Wave generators in three joints of a robot slide onto keyed motor shafts. Something must keep each from creeping off the end, and one part should serve all three.

- Shaft: 14 mm across in two joints, 11 mm in the third, with an M4 thread, 9 mm deep, in its end.
- The shaft ends 1 mm short of the generator's front face. Behind, the generator rests on a shoulder of the shaft.
- The floor of the generator's keyway is 9.5 mm from the axis at most, and the top of the key 9 mm. The key must stay in too.
- In front of the generator 10 mm is free, screw head included.
- It turns at up to 5000 rpm in grease, under a light thrust in both directions.

Quantity: 4,500 a year.

Because the shaft stops 1 mm short, a flat disc under an end screw bears on the generator and not on the shaft, so it clamps whatever the small errors of length.

The disc is 20 mm across, with 0.5 mm chamfers, so its flat face ends 9.5 mm from the axis, level with the floor of the larger keyway. The key reaches only 9 mm, and so is held as well; on the smaller shaft the disc has more to spare. At 3 mm thick, an M4 × 10 screw still has 6 mm in the shaft's thread, and cap and head together take 7 of the 10 mm in front. The hole is a plain 4.5 mm.

I turn it and part it off C45 bar. The play in its hole lets it sit up to 0.25 mm off centre, but at 7 g that pulls with only about 0.5 N at 5000 rpm, so it needs no balancing.

The model, in OpenSCAD:

```openscad
// Shaft cap.

$fn = 96;

CLEAR = 4.5;  // ISO 273, M4
LEAD = 0.5;  // lead-in chamfer
HOLE_LEAD = 0.3;
diameter = 20;
thickness = 3;

module half_section() {
    r = diameter / 2;
    hole = CLEAR / 2;
    polygon([
        [r - LEAD, 0],
        [r, LEAD],
        [r, thickness - LEAD],
        [r - LEAD, thickness],
        [hole + HOLE_LEAD, thickness],
        [hole, thickness - HOLE_LEAD],
        [hole, HOLE_LEAD],
        [hole + HOLE_LEAD, 0]
    ]);
}

module shaft_cap() {
    rotate_extrude() half_section();
}

shaft_cap();
```
